This is the sloping front of a target robot's vehicle-shaped shell. The datum is the centre of its top edge; sizes are to inner faces.

- Slope: 33°, falling 230 mm over 354 mm forward. Width 720 mm at the top, 940 mm at the widest (131 mm down), 580 mm at the nose.
- Side panels: welded on from the top corners to the widest points, and down the rear edges of the front corners, 996 mm apart and 178 mm forward. The corners end 209 mm down there, and 251 mm down at the nose. The panels' own ledges under the roof plate reach in to 300 mm from the middle.
- Roof plate: five M6 screws at 135 mm pitch, 24 mm behind the top edge. The plate starts 8 mm behind that edge.
- Nose trim: five M6 screws at 120 mm pitch, 15 mm below the nose edge, square to the slope.
- Hatch to the track tensioners: a 12 mm tube frame, centre line through (±294, 146), (±331, 238) and (±248, 320) mm down the slope, corners R36. Its lid stands on eight M5 standoffs, at (0 and ±218, 126), (±364, 234) and (0 and ±218, 339) mm down the slope.
- Outdoors; no access behind for nuts. 40 a year.

The front has five faces: slope, roof ledge, nose edge and two cheeks. Bending them all from one blank leaves only the seams to the side panels and the hatch's frame to weld. The sheet is 1.5 mm DC01, laser-cut; flat facets need no tooling at 40 a year.

A 45 mm ledge at the top goes under the roof plate, so the lap sheds rain. The plate starts 8 mm behind the edge, though, so the joints with the side panels' ledges need a weld there. A ledge that ended 2 mm short of theirs would leave a 2 x 8 mm slot open to rain at each end, wider than the sheet is thick and easily burnt away in welding. This one ends 0.5 mm short. The side panels' welds run on along the top edge and then 15 mm back between the ledges, the last 7 mm under the plate, and are ground flush before the roof plate goes on. A 30 mm flange at the nose, square to the slope, stiffens that edge and takes the trim. The cheeks fold down along the slanting edges and close the corners back to the side panels.

Nobody can reach behind, so the ten M6 places have 8.7 mm holes for pressed-in nuts, and the lid's eight have 7.1 mm holes for standoffs.

The hatch opening follows the tube frame's line, 7 mm inside it. The frame therefore sits wholly on sheet with 1 mm to spare, and gives back stiffness where the opening takes it.

CAD program (CadQuery, mm):

```python
"""Glacis. The origin is the robot's: the centre of the top edge lies at (0, -464, 698), and forward is -y."""

import math
import cadquery as cq


def sin(degrees):
    return math.sin(math.radians(degrees))


def cos(degrees):
    return math.cos(math.radians(degrees))


def tan(degrees):
    return math.tan(math.radians(degrees))


CLINCH = {5: (6.4, 8.7, 2), 6: (8.7, 11, 4)}  # self-clinching nuts: hole, body, height
STANDOFF = (7.1, 18)  # self-clinching standoffs M5: hole, length
SKIN = 1.5
ROOF_Z, EAVE_X, SLOPE = 698, 360, 50  # SLOPE is the side panels' angle; the front's is GLACIS
SKIRT_X, SKIRT_Z, SKIRT_Y = 498, 489, -642
BROW_Y, GLACIS, NOSE_Y, NOSE_X = -464, 33, -818, 290
CHEEK_Z = 447  # lower edge of the cheek at the nose
LEDGE_X, LEDGE_W = 300, 45  # flanges under the roof plate
LEDGE_GAP = 0.5  # to the side panels' ledges; welded shut from the top edge to 15 behind it
NOSE_FLANGE = 30
SHOULDER_Z = ROOF_Z - (SKIRT_X - EAVE_X) * tan(SLOPE)
NOSE_Z = ROOF_Z - (BROW_Y - NOSE_Y) * tan(GLACIS)
CHEEK_RUN = (SKIRT_Y - NOSE_Y) / (SKIRT_X - NOSE_X)
CORNER_DROP = ((SKIRT_X - EAVE_X) * CHEEK_RUN + BROW_Y - SKIRT_Y) / (CHEEK_RUN / tan(SLOPE) + 1 / tan(GLACIS))
CORNER = (EAVE_X + CORNER_DROP / tan(SLOPE), BROW_Y - CORNER_DROP / tan(GLACIS), ROOF_Z - CORNER_DROP)  # side panel, glacis and cheek meet
LIP_SCREW_PITCH = 120
BROW_SCREWS, BROW_SCREW_Y = (-270, -135, 0, 135, 270), -440
PANEL_SCREWS = ((218, -126), (364, -234), (218, -339))
COAMING = 12
COAMING_R = 36
PANEL_HATCH = ((294, -146), (331, -238), (248, -320))


def both_sides(half):
    """A symmetric outline from its right half."""
    return [*half, *[(-p[0], *p[1:]) for p in reversed(half)]]


def flange(a, b, reach):
    """A flange on the edge from a to b."""
    a, b, reach = cq.Vector(a), cq.Vector(b), cq.Vector(reach)
    return [p.toTuple() for p in (a, b, b + reach, a + reach)]


def folded(thickness, out, base, *flanges):
    """Sheet metal with an inner bend radius of one thickness. The walls are given with sharp corners on one face of the
    sheet, whose metal lies toward out from the base; each flange starts with the edge on which it is bent."""
    walls = [[cq.Vector(p) for p in wall] for wall in (base, *flanges)]
    winding = [sum((p.cross(q) for p, q in zip(w, w[1:] + w[:1])), cq.Vector()).normalized() for w in walls]
    normals = [winding[0] * math.copysign(1, winding[0].dot(cq.Vector(out)))]
    setbacks, bends = [{} for _ in walls], []

    def edge(k, i):
        return walls[k][i], walls[k][(i + 1) % len(walls[k])]

    def inward(k, i):
        p, q = edge(k, i)
        return winding[k].cross(q - p).normalized()

    def on_edge(p, k, i):
        return cq.Edge.makeLine(*edge(k, i)).distance(cq.Vertex.makeVertex(*p.toTuple())) < 1e-4

    for child in range(1, len(walls)):
        parent, i = next((k, i) for k in range(child) for i in range(len(walls[k]))
                         if all(on_edge(p, k, i) for p in edge(child, 0)))
        onward, turned = inward(parent, i) * -1, inward(child, 0)
        hinge, angle = onward.cross(turned).normalized(), math.degrees(onward.getAngle(turned))
        normal = normals[parent]
        normals.append(normal * cos(angle) + hinge.cross(normal) * sin(angle))
        radius = thickness if turned.dot(normal) < 0 else 2 * thickness
        setbacks[parent][i] = setbacks[child][0] = radius * tan(angle / 2)
        bends.append((parent, i, child, hinge, angle, hinge.cross(onward) * radius))
    for k, cuts in enumerate(setbacks):
        for i, setback in cuts.items():
            way, wall, count = inward(k, i), walls[k], len(walls[k])
            for corner, neighbour in ((i, i - 1), ((i + 1) % count, (i + 2) % count)):
                run = wall[neighbour] - wall[corner]
                wall[corner] = wall[corner] + run * (setback / run.dot(way))

    solids = [cq.Solid.extrudeLinear(cq.Wire.makePolygon(wall, close=True), [], normal * thickness)
              for wall, normal in zip(walls, normals)]
    for parent, i, child, hinge, angle, to_centre in bends:
        start = edge(parent, i)[0]
        _, low, high, _ = sorted((p - start).dot(hinge) for p in (*edge(parent, i), *edge(child, 0)))
        a, b, rise = start + hinge * low, start + hinge * high, normals[parent] * thickness
        section = cq.Wire.makePolygon([a, b, b + rise, a + rise], close=True)
        solids.append(cq.Solid.revolve(section, [], angle, a + to_centre, a + to_centre + hinge))
    return cq.Workplane(obj=solids[0].fuse(*solids[1:]).clean())


GLACIS_FACE = cq.Workplane(
    cq.Plane((0, BROW_Y, ROOF_Z), (1, 0, 0), (0, -sin(GLACIS), cos(GLACIS)))
).workplane(offset=SKIN)
LIP_FACE = cq.Workplane(
    cq.Plane((0, NOSE_Y, NOSE_Z), (1, 0, 0), (0, -cos(GLACIS), -sin(GLACIS)))
).workplane(offset=SKIN)
BROW_FACE = cq.Workplane("XY", origin=(0, 0, ROOF_Z + SKIN))
LIP_SEATS = [(k * LIP_SCREW_PITCH, -NOSE_FLANGE / 2) for k in range(-2, 3)]
PANEL_SEATS = both_sides(PANEL_SCREWS) + [(0, PANEL_SCREWS[k][1]) for k in (0, 2)]
BROW_SEATS = [(x, BROW_SCREW_Y) for x in BROW_SCREWS]


def hatch(half, out=-COAMING / 2 - 1):
    """A cutter through the glacis for the area inside a coaming's centre line, widened by out."""
    return (
        GLACIS_FACE.workplane(offset=-2 * SKIN)
        .polyline(both_sides(half)).close()
        .offset2D(out)
        .extrude(4 * SKIN)
        .edges(cq.selectors.ParallelDirSelector(GLACIS_FACE.plane.zDir))
        .fillet(COAMING_R + out)
    )


def make_glacis():
    nose = (NOSE_X, NOSE_Y, NOSE_Z)
    cheek = [CORNER, nose, (NOSE_X, NOSE_Y, CHEEK_Z), (SKIRT_X, SKIRT_Y, SKIRT_Z), (SKIRT_X, SKIRT_Y, SHOULDER_Z)]
    glacis = folded(SKIN, (0, 0, 1), both_sides([(EAVE_X, BROW_Y, ROOF_Z), CORNER, nose]),
                    flange(*both_sides([(LEDGE_X - LEDGE_GAP, BROW_Y, ROOF_Z)]), (0, LEDGE_W, 0)),
                    flange(*both_sides([(NOSE_X - 5, NOSE_Y, NOSE_Z)]), LIP_FACE.plane.yDir * -NOSE_FLANGE),
                    cheek, [(-x, y, z) for x, y, z in cheek])
    return (
        glacis
        .copyWorkplane(BROW_FACE).pushPoints(BROW_SEATS).hole(CLINCH[6][0], 2 * SKIN)
        .copyWorkplane(LIP_FACE).pushPoints(LIP_SEATS).hole(CLINCH[6][0], 2 * SKIN)
        .copyWorkplane(GLACIS_FACE).pushPoints(PANEL_SEATS).hole(STANDOFF[0], 2 * SKIN)
        .cut(hatch(PANEL_HATCH))  # hatch to the tensioners
    )


result = make_glacis()
```
